This shield closes the back of a servo motor and carries its rear bearing, brake and encoder. Take the joint with the housing as zero and measure backwards. The housing is 130 mm square, with each corner notched 20.5 mm both ways for a mounting bolt and its key. It offers a 123 mm register 7 mm deep, M6 threads at 68 mm radius (34, 124, 214, 304 degrees), and a 4 mm dowel standing out 4 mm at 67.7 mm radius, 55.5 degrees.

A 20 x 47 x 14 bearing sits from 8 to 22 mm with a wave washer in 1.5 mm behind it; it must slide as the frame grows, and carries 132 N. The 89.8 mm brake body seats at 7.5 mm, with M4 threads at 40 mm radius (30, 150, 270 degrees) and a 4 mm dowel at 90 degrees; it reacts 13 N m. The encoder's three M3 screws stand at 27 mm radius, same three angles, on a face at 26.5 mm. Its cover has a 63 mm bore and M4 screws at 42 mm radius on the diagonals, on a face at 20 mm. Expect coolant, 85 C and 20,000 a year.

Five neighbours meet here at different depths, and 20,000 a year pays for a die, so I cast it in A380 with about 0.5 mm of stock on the machined faces. The plate is 8 mm thick, and a bell behind it reaches back to the cover's face.

Spigot, brake recess and bearing seat all open forwards, so they can be turned from one side and stay concentric. The spigot is 122.92 mm with an O-ring groove. The brake sits in a 90 mm recess, 3.5 mm deep, on a floor 4.5 mm thick.

The bearing seat is 47.01 mm, which lets the outer ring slide. Hot aluminium loosens it by about another 0.03 mm, so an O-ring groove in the seat stops creep. A 2 mm lip holds the wave washer. The encoder stands on three pads 1 mm proud, clear of the rest. Cover and encoder threads are blind, and the housing's dowel enters a 4.2 mm hole because the spigot does the centring.

CAD program (CadQuery, mm):

```python
"""Rear shield.

z runs back from the motor's flange face, so the joint with the housing lies at z = 154.
y is up, and angles run anticlockwise from +x as seen from behind the motor.
"""

from math import cos, radians, sin, tan
import cadquery as cq

FRAME = 130
EDGE_R = 1
HALF = FRAME / 2
HOUSING_REAR = 154
PLATE_REAR = 162
BELL_REAR = 174
STOCK, DRAFT = 0.5, 1.2
NOTCH, NOTCH_BEVEL, LUG_R = 44.5, 4, 4
REGISTER = 123
TIE_R, TIE_ANGLES = 68, (34, 124, 214, 304)
DOWEL_D = 4
DOWEL_SOCKET = 4.5
DOWEL_R = 67.7
DOWEL_ANGLE = 55.5
DOWEL_CLEAR = DOWEL_D + 0.2
SPIGOT_D, SPIGOT_L, SPIGOT_BORE = REGISTER - 0.08, 5.5, 117.5
ORING_ROOT = 120.6
ORING_W = 2
ORING_FROM = 1.7
REAR_BEARING, REAR_BEARING_AT = (20, 47, 14), 162  # 6204
REAR_SEAT_D = REAR_BEARING[1] + 0.01  # H6, sliding
CREEP_RING_ROOT = 49.5
CREEP_RING_AT = 167
WAVE_ROOM, LIP_BORE = 1.5, 38
BELL_R, BELL_BORE, BELL_FLOOR = 50, 88.6, 166
ENCODER_AT, ENCODER_R, ENCODER_ANGLES = 180.5, 27, (30, 150, 270)
ENCODER_PAD_H = 1  # the encoder's spring plate touches its three pads only
COVER_PILOT, COVER_PLAY = 63, 0.16
COVER_SCREW_R = 42
COVER_SCREW_ANGLES = (45, 135, 225, 315)
BRAKE_SEAT = 161.5
BRAKE_D = 90
BRAKE_R = 40
BRAKE_SCREW_ANGLES = (30, 150, 270)
BRAKE_DOWEL_D = 4
BRAKE_DOWEL_ANGLE = 90
BRAKE_DOWEL_CLEAR = BRAKE_DOWEL_D + 0.3
PITCH = {3: 0.5, 4: 0.7, 6: 1}
CLEAR = {3: 3.4, 4: 4.5, 6: 6.6}


def polar(r, angle):
    return r * cos(radians(angle)), r * sin(radians(angle))


def turned(points, angle):
    """Outline points (x, y, corner radius if any), turned about the origin."""
    c, s = cos(radians(angle)), sin(radians(angle))
    return [(x * c - y * s, x * s + y * c, *r) for x, y, *r in points]


def outline(points):
    """A sketch through points (x, y) or (x, y, corner radius)."""
    if sum(a[0] * b[1] - a[1] * b[0] for a, b in zip(points, [*points[1:], points[0]])) < 0:
        points = points[::-1]
    sketch = cq.Sketch().face(cq.Wire.makePolygon([cq.Vector(*p[:2]) for p in points], close=True))
    for radius in {p[2] for p in points if len(p) > 2}:
        corners = [cq.Vector(*p[:2]) for p in points if p[2:] == (radius,)]
        sketch = (
            sketch.reset()
            .vertices()
            .filter(lambda v: any((v.Center() - c).Length < 1e-4 for c in corners))
            .fillet(radius)
        )
    return sketch.reset()


def section(points):
    """A half section (radius, z), revolved about z."""
    return cq.Workplane("XZ").placeSketch(outline(points)).revolve(360, (0, 0, 0), (0, 1, 0))


def ring(bore, outside, z0, z1):
    return section([(bore / 2, z0), (outside / 2, z0), (outside / 2, z1), (bore / 2, z1)])


def at(r, angles, z=0):
    return [(*polar(r, a), z) for a in angles]


def copies(shape, points):
    """The shape, repeated at each point."""
    return cq.Workplane("XY").pushPoints(points).eachpoint(lambda loc: shape.moved(loc))


def point_length(d):
    """Length of a carbide drill's 140 degree point."""
    return d / 2 * tan(radians(20))


def blind_hole(d, depth, drilled=None):
    """A hole down from z = 0, ending in the drill's point; with `drilled`, tapped to `depth`."""
    core, floor = (d - PITCH[d], drilled) if drilled else (d, depth)
    step = [(core / 2, -depth), (core / 2, -floor)] if drilled else []
    return section([(0, 0), (d / 2, 0), (d / 2, -depth), *step, (0, -floor - point_length(core))]).val()


def body_points():
    """The square with a notch at each corner for a mounting bolt and its key."""
    corner = [(HALF, NOTCH, LUG_R), (NOTCH + NOTCH_BEVEL, NOTCH, 2), (NOTCH, NOTCH + NOTCH_BEVEL, 2), (NOTCH, HALF, LUG_R)]
    return [turned(corner, 90 * k) for k in range(4)]


def raw_spigot(face, way):
    """A shield's spigot as it is cast."""
    r = REGISTER / 2
    steps = [(0, 0), (r + 2, 0), (r + 2, STOCK), (r + 0.6, STOCK, 0.8), (r + 0.3, SPIGOT_L), (0, SPIGOT_L)]
    return section([(x, face + way * z, *radius) for x, z, *radius in steps])


def spigot_cut(face, way):
    """What is turned off a shield's joint face and spigot: the O-ring groove and a lead-in stay."""
    r, root = SPIGOT_D / 2, ORING_ROOT / 2
    steps = [(r, 0), (r, ORING_FROM), (root, ORING_FROM), (root, ORING_FROM + ORING_W), (r, ORING_FROM + ORING_W),
             (r, SPIGOT_L - 0.8), (r - 0.4, SPIGOT_L), (r - 0.4, SPIGOT_L + 1), (100, SPIGOT_L + 1), (100, 0)]
    return section([(x, face + way * z) for x, z in steps])


WEB_FRONT = PLATE_REAR - 4
LIP_AT = REAR_BEARING_AT + REAR_BEARING[2] + WAVE_ROOM
COVER_THREAD, COVER_DRILLED, ENCODER_THREAD, ENCODER_DRILLED = 8.2, 9.7, 6.5, 8


def rear_shield_casting():
    body = [p for corner in body_points() for p in corner]
    face, tip, inner, lip = HOUSING_REAR - STOCK, HOUSING_REAR - SPIGOT_L, SPIGOT_BORE / 2, ENCODER_AT - ENCODER_PAD_H
    bell, boss, recess, bore = BELL_REAR + STOCK, ENCODER_AT + STOCK, BRAKE_D / 2 - STOCK, REAR_BEARING[1] / 2 - STOCK
    casting = (
        cq.Workplane("XY", origin=(0, 0, face))
        .placeSketch(outline(body))
        .extrude(PLATE_REAR - face, taper=DRAFT)
        .faces(">Z")
        .edges()
        .fillet(EDGE_R)
        .union(raw_spigot(HOUSING_REAR, -1))
    )
    # brake bell and bearing boss
    casting = casting.union(
        section([(0, PLATE_REAR - 1), (BELL_R + 2, PLATE_REAR - 1), (BELL_R + 2, PLATE_REAR), (BELL_R + 0.3, PLATE_REAR, 0.8), (BELL_R, bell),
                 (BELL_BORE / 2 + 0.2, bell), (BELL_BORE / 2 - 0.3, BELL_FLOOR, 0.8), (28.2, BELL_FLOOR, 1.5), (27.5, lip), (0, lip)])
    )
    cover_post = cq.Solid.makeCone(4.7, 4.2, bell - BELL_FLOOR + 1)
    casting = casting.union(copies(cover_post, at(COVER_SCREW_R, COVER_SCREW_ANGLES, BELL_FLOOR - 1)))
    encoder_post = cq.Solid.makeCone(5.6, 5, boss - BELL_FLOOR + 1)
    casting = casting.union(copies(encoder_post, at(ENCODER_R, ENCODER_ANGLES, BELL_FLOOR - 1)))
    # the room for the brake, and the cored bearing seat
    casting = casting.cut(
        section([(0, tip), (inner + 0.3, tip), (inner - 0.3, WEB_FRONT, 1.5), (recess + 0.2, WEB_FRONT), (recess - 0.1, BRAKE_SEAT - STOCK, 0.8),
                 (bore + 0.3, BRAKE_SEAT - STOCK), (bore - 0.3, LIP_AT - STOCK, 0.8), (LIP_BORE / 2, LIP_AT - STOCK),
                 (LIP_BORE / 2 + 0.3, boss), (0, boss)])
    )
    tie_core = cq.Solid.makeCone(2.5, 3, PLATE_REAR - face)
    return casting.cut(copies(tie_core, at(TIE_R, TIE_ANGLES, face)))


def rear_shield_bore():
    """Brake recess, brake seat and the sliding seat of the rear bearing, as (radius, z)."""
    recess, seat = BRAKE_D / 2, REAR_SEAT_D / 2
    return [(recess + 0.5, WEB_FRONT), (recess, WEB_FRONT + 0.5), (recess, BRAKE_SEAT), (seat + 0.4, BRAKE_SEAT), (seat, BRAKE_SEAT + 0.4), (seat, LIP_AT)]


pilot, foot = (COVER_PILOT - COVER_PLAY) / 2, BELL_REAR
shield = (
    rear_shield_casting()
    .cut(spigot_cut(HOUSING_REAR, -1))
    .cut(section([(0, WEB_FRONT), *rear_shield_bore(), (0, LIP_AT)]))
    .cut(ring(REAR_BEARING[1], CREEP_RING_ROOT, CREEP_RING_AT, CREEP_RING_AT + ORING_W))
)
# gasket face, pilot for the cover and pads for the encoder
shield = shield.cut(
    section([(0, ENCODER_AT), (pilot - 0.5, ENCODER_AT), (pilot, ENCODER_AT - 0.5), (pilot, foot), (BELL_R + 2, foot),
             (BELL_R + 2, ENCODER_AT + 1), (0, ENCODER_AT + 1)])
)
shield = (
    shield.copyWorkplane(cq.Workplane("XY", origin=(0, 0, BELL_FLOOR)))
    .pushPoints(at(TIE_R, TIE_ANGLES))
    .hole(CLEAR[6])
    .pushPoints(at(BRAKE_R, BRAKE_SCREW_ANGLES))
    .hole(CLEAR[4])
    .pushPoints(at(BRAKE_R, [BRAKE_DOWEL_ANGLE]))
    .hole(BRAKE_DOWEL_CLEAR)
)
cover_hole = blind_hole(4, COVER_THREAD, COVER_DRILLED)
encoder_hole = blind_hole(3, ENCODER_THREAD, ENCODER_DRILLED)
dowel_hole = blind_hole(DOWEL_CLEAR, DOWEL_SOCKET).rotate(cq.Vector(0, 0, 0), cq.Vector(1, 0, 0), 180)
shield = (
    shield.cut(copies(cover_hole, at(COVER_SCREW_R, COVER_SCREW_ANGLES, BELL_REAR)))
    .cut(copies(encoder_hole, at(ENCODER_R, ENCODER_ANGLES, ENCODER_AT)))
    .cut(copies(dowel_hole, at(DOWEL_R, [DOWEL_ANGLE], HOUSING_REAR)))
)

result = shield
```
